Behind the tube of a 30 mm motor, this shield carries the rear bearing and two brush holders that go in radially at 90 and 270° and must come out again for service. Measured inward from its rear face, a 7 mm ball-shaped bush, 5 mm long, is centred at 0.8 mm, with a 9.9 mm felt from 1.6 to 2.8 mm and an 11.1 mm spring disc on it; the 7.5 mm commutator runs from 5.5 to 13.25 mm; the tube (27 mm bore, dovetail notches 5.4 mm wide and 3 mm deep at 90 and 270°) starts at 13.5 mm, and two magnets start at 17 mm with a 50° gap at 180°. The winding, 16.8 mm across, reaches back to 14.4 mm, and the 3 mm shaft ends 2.2 mm behind the rear face. Each holder is 20.4 mm wide, has side grooves 1.6 mm deep from 1.5 to 3.4 mm, stands 7 mm from the axis, hooks outward about 2.9 mm from it and has the underside of its roof at a radius of 13.3 mm; it brings in 50 N of plug force along the shaft, the shaft adds 5 N, and 300,000 shields are needed a year.

The holders need rails, floors and catches in two deep side openings. A zinc die casting gives them directly, with one slide for each opening, pulled along the brushes.

Each bay is 20.4 mm wide. Its rails fill the holder's grooves and take the plug force. The walls taper by 0.6°, which frees the slide and lets the holder wedge in without play. Below the floor at 7 mm, the wall ends in a ledge for the hooks, about 2.9 mm from the axis where they catch.

The bays cut away the wall behind the spigot just where the tube's notches are. So a bridge of about 3.4 x 3.1 mm spans each bay and carries the ears that are spread in the notch. Two pads on it support the holder's front.

The bush reaches 1.7 mm behind the rear face, so a 10 mm boss, 2.5 mm high, surrounds it. A 3 mm key locates the magnets, and six crush ribs centre the spigot.

The model, in build123d:

```python
"""Rear shield. z counts inward from its rear face, and y runs along the brushes; only TUBE_AT and MAGNET_AT count from the motor's front face."""

import math
from build123d import *

BODY_R, BODY_L = 15, 50
DRAFT, FIT_DRAFT, CORE_DRAFT = 1, 0.6, 2
TIGHT = 0.02  # a staked or sprung face presses so far into its mate
TUBE_AT, TUBE_L = 3, 33.5
TUBE_T = 1.5
BORE_R = BODY_R - TUBE_T
NOTCH_W = 5.4
NOTCH_DEPTH = 3
NOTCH_FLARE = 0.6
PLATE_T = 1.6
BOSS_R, BOSS_H, BOSS_CHAMFER, BOSS_HOLE_R = 5, 2.5, 0.5, 2.2  # boss of 10 round the bush
SPIGOT_R, SPIGOT_IN_R, SPIGOT_LEAD = BORE_R - 0.02, 12, 0.4
CRUSH_RIBS, CRUSH_R, CRUSH_ANGLE, CRUSH_L = 6, BORE_R + 0.04, 3, 2  # the tube shaves them, and so grips the spigot without play
EAR_T, EAR_L, EAR_R = 1.1, 2.5, 14.8
KEY_L, KEY_T = 3, 1.05  # stands between the magnets
HUB_R, HUB_H = 6.8, 3.4
STAKES, STAKE_W, STAKE_OVER, STAKE_T = 4, 1.4, 0.4, 0.3  # hub metal pushed over the bearing spring
REAR_L, REAR_EDGE = BODY_L - TUBE_AT - TUBE_L, 0.8
BAY_W, BAY_CORNER = 20.4, 1  # opening for a brush holder
RAIL_AT, RAIL_H = 1.5, 1.6
SEAT_Y, CATCH_Y = 7, 2.5  # a holder's foot, and the ledge that it snaps under
BRIDGE_IN_R = 10  # over each bay the spigot is a bridge of 3.4 x 3.1, which bears 700 N at its lug
PAD_X0, PAD_X1, PAD_L = 4.8, 7.8, 1  # two pads on each bridge carry the front of the holder's roof
ROOF_R = 13.3
MAGNET_AT = 9
MAGNET_L = 24
MAGNET_ANGLE = 130
MAGNET_PLAY = 0.25  # at each end, so that the shields never clamp the ferrite
GAP_ANGLE = 180 - MAGNET_ANGLE
BALL_R, BEARING_L, BEARING_AT = 3.5, 5, 0.8  # ball 7 h9 in a seat 7 H10
SEAT_FLOOR = BEARING_AT - BEARING_L / 2 - 0.1
FELT_T = 1.2
FELT_R = 4.95
CLIP_AT = PLATE_T + FELT_T
CLIP_T = 0.1
CLIP_R = 5.55
UP = (Align.CENTER, Align.CENTER, Align.MIN)
HALF_TURNS = (Rot(0, 0, 0), Rot(0, 0, 180))


def lean(length, angle=DRAFT):
    return length * math.tan(math.radians(angle))


def both_sides(half):
    """An outline that is symmetric about its second axis, from the corners of one half."""
    return [*half, *((-c[0], *c[1:]) for c in reversed(half) if c[0])]


def outline(corners, plane=Plane.XY):
    """A sketch through corners (u, v) or (u, v, radius)."""
    with BuildSketch() as sketch:
        Polygon(*[c[:2] for c in corners], align=None)
        for u, v, radius in (c for c in corners if len(c) == 3):
            fillet(sketch.vertices().sort_by_distance((u, v, 0))[0], radius)
    return plane * sketch.sketch


def level(y):
    """The plane across the brushes at y, with x and z as its axes."""
    return Plane.XZ.offset(-y)


def radial(corners, r0, r1):
    """A patch of a ring round +y with radial walls; its corners are (arc length on the body, z)."""
    low = r0 * math.cos(max(abs(c[0]) for c in corners) / BODY_R) - 0.1
    with BuildPart() as patch:
        loft([outline([(y * math.tan(s / BODY_R), *rest) for s, *rest in corners], level(y)) for y in (low, r1 + 0.1)], ruled=True)
        Cylinder(r1, 3 * BODY_L, mode=Mode.INTERSECT)
        Cylinder(r0, 3 * BODY_L, mode=Mode.SUBTRACT)
    return patch.part


def drafted(corners, y0, y1, draft, datum=None):
    """A block along y; corners(grow) is its outline in x and z, which grows by the draft from the datum upward."""
    with BuildPart() as block:
        loft([outline(corners(lean(y - (y0 if datum is None else datum), draft)), level(y)) for y in (y0, y1)], ruled=True)
    return block.part


def bearing_room():
    """Shaft hole, ball seat, felt chamber and the ledge of the bearing spring."""
    relief = 2.7
    with BuildPart() as room:
        with BuildSketch(Plane.XZ):
            with BuildLine():
                seat = RadiusArc((relief, BEARING_AT - math.sqrt(BALL_R**2 - relief**2)), (BALL_R, BEARING_AT), -BALL_R)
                Polyline(seat @ 1, (BALL_R + 0.2, PLATE_T), (FELT_R + 0.05, PLATE_T), (FELT_R + 0.1, CLIP_AT), (CLIP_R + 0.05, CLIP_AT), (CLIP_R + 0.05, HUB_H - 0.3),
                         (CLIP_R + 0.3, HUB_H + 0.075), (0, HUB_H + 0.075), (0, -BOSS_H), (BOSS_HOLE_R + 0.1, -BOSS_H), (BOSS_HOLE_R, SEAT_FLOOR), (relief - 0.1, SEAT_FLOOR), seat @ 0)
            make_face()
        revolve(axis=Axis.Z)
    return room.part


def boss_corners():
    return [(0, -BOSS_H), (BOSS_R - BOSS_CHAMFER, -BOSS_H), (BOSS_R, BOSS_CHAMFER - BOSS_H), (BOSS_R, 0, 0.3)]


def spigot_corners(root, end):
    r = SPIGOT_R - lean(end - root)
    return [(BODY_R, root), (SPIGOT_R, root), (r, end - SPIGOT_LEAD), (r - SPIGOT_LEAD / 2, end), (SPIGOT_IN_R, end)]


def crush_ribs(root):
    inner, full = SPIGOT_R - 0.3, root + CRUSH_L
    with BuildPart() as rib:
        revolve(outline([(inner, root - 0.1), (CRUSH_R, root - 0.1), (CRUSH_R, full - 0.8), (SPIGOT_R - 0.1, full + 0.4), (inner, full + 0.4)], Plane.XZ), axis=Axis.Z, revolution_arc=CRUSH_ANGLE)
    return [Rot(0, 0, 360 * k / CRUSH_RIBS - CRUSH_ANGLE / 2) * rib.part for k in range(CRUSH_RIBS)]


def lug(root, staked):
    """Two ears with a ramp between them. Staking spreads the ears hard against the flanks of the tube's dovetail notch, which draws the shield onto the rim."""
    outer = NOTCH_W / 2 + (TIGHT if staked else -0.02)
    spread = NOTCH_FLARE * EAR_L / NOTCH_DEPTH if staked else -0.05
    inner_spread = spread if staked else -0.1
    with BuildPart() as part:
        for side in (1, -1):
            ear = [(outer - EAR_T, root), (outer, root), (outer + spread, root + EAR_L), (outer - EAR_T + inner_spread, root + EAR_L)]
            add(radial([(side * s, z) for s, z in ear], BORE_R - 0.6, EAR_R))
        end = root + NOTCH_DEPTH - 0.05
        extrude(outline([(BORE_R - 0.8, root), (BORE_R - 0.3, root), (EAR_R - 0.2, root + EAR_L - 0.1), (EAR_R - 0.2, end), (BORE_R - 0.8, end)], Plane.YZ), amount=NOTCH_W / 2 - 0.75, both=True)
    return part.part


def magnet_key(root):
    half = BODY_R * math.radians(GAP_ANGLE / 2) - 0.02
    inner, foot, tip, slope = SPIGOT_IN_R + 0.05, root - 0.5, root + KEY_L, lean(KEY_L, CORE_DRAFT)
    with BuildPart() as key:
        revolve(outline([(inner, foot), (inner + KEY_T, foot), (inner + KEY_T - slope, tip), (inner + slope, tip)], Plane.XZ), axis=Axis.Z)
        add(radial(both_sides([(half, foot - 1), (half, tip - 0.6), (half - 0.9, tip + 0.3)]), inner - 1, BORE_R), mode=Mode.INTERSECT)
    return key.part


def stake_hub(shield):
    """The hub's rim, pushed over the bearing spring in four places."""
    top = CLIP_AT + CLIP_T + STAKE_T
    with BuildPart() as part:
        add(shield)
        with PolarLocations(CLIP_R + 0.05, STAKES, start_angle=45):
            with Locations((0, 0, top)):
                Box(2 * STAKE_OVER, STAKE_W, STAKE_T, align=(Align.CENTER, Align.CENTER, Align.MAX))
                Box(2 * STAKE_OVER + 0.2, STAKE_W, HUB_H - top, align=UP, mode=Mode.SUBTRACT)
    return part.part


def rear_skin():
    """Outside of the rear end, shared by the shield and the holders."""
    return (BODY_R - lean(REAR_L, FIT_DRAFT), 0, REAR_EDGE)


def roof_pads():
    with BuildPart() as pads:
        for side in (1, -1):
            add(drafted(lambda g: [(side * x, z) for x, z in ((PAD_X0 + g, REAR_L - PAD_L + g), (PAD_X1 - g, REAR_L - PAD_L + g), (PAD_X1 - g, REAR_L + 1), (PAD_X0 + g, REAR_L + 1))], 0, BODY_R, DRAFT, SEAT_Y))
        Cylinder(ROOF_R, 3 * REAR_L, mode=Mode.INTERSECT)
    return pads.part


def holder_bay(top=BODY_R + 1):
    """The side opening for one brush holder, with a rail on each side and two pads in front."""
    half = BAY_W / 2
    with BuildPart() as bay:
        add(drafted(lambda g: both_sides([(half + g, HUB_H - g, BAY_CORNER), (half + g, REAR_L + g)]), CATCH_Y, top, FIT_DRAFT))
        add(drafted(lambda g: both_sides([(half + g, -1), (half + g, RAIL_AT + g), (half - RAIL_H + g, RAIL_AT + g, 0.5), (half - RAIL_H + g, HUB_H + 1)]), SEAT_Y, top, FIT_DRAFT, CATCH_Y))
        add(roof_pads(), mode=Mode.SUBTRACT)
    return bay.part


def ledge(z):
    """Where the ledge for the barbs lies, at a depth z."""
    return CATCH_Y + 0.02 + lean(z, CORE_DRAFT)


def rear_core(end):
    """The room between the two bays, which goes on beside the hub as two pockets, and the bore of the bridges."""
    pad = REAR_L - PAD_L - 0.5
    with BuildPart() as core:
        revolve(outline([(0, HUB_H), (HUB_R, HUB_H), (HUB_R + 0.1, PLATE_T, 0.5), (SPIGOT_IN_R - lean(end - PLATE_T, CORE_DRAFT), PLATE_T, 0.5), (SPIGOT_IN_R, end), (0, end)], Plane.XZ), axis=Axis.Z)
        extrude(outline(both_sides([(ledge(z), z) for z in (0, end + 1)]), Plane.YZ), amount=BODY_R, both=True, mode=Mode.INTERSECT)
        revolve(outline([(0, pad), (BRIDGE_IN_R - lean(end - pad, CORE_DRAFT), pad), (BRIDGE_IN_R, end), (0, end)], Plane.XZ), axis=Axis.Z)
    return core.part


staked = True  # as assembled, with ears spread and hub staked; False gives the casting

end = BODY_L - MAGNET_AT - MAGNET_L - MAGNET_PLAY
with BuildPart() as shield:
    revolve(outline([*boss_corners(), rear_skin(), *spigot_corners(REAR_L, end), (0, end)], Plane.XZ), axis=Axis.Z)
    add(crush_ribs(REAR_L))
    with Locations(*HALF_TURNS):
        add(lug(REAR_L, staked))
        add(holder_bay(), mode=Mode.SUBTRACT)
    add(rear_core(end), mode=Mode.SUBTRACT)
    add(bearing_room(), mode=Mode.SUBTRACT)
    add(magnet_key(end), rotation=(0, 0, 90))

result = stake_hub(shield.part) if staked else shield.part
```
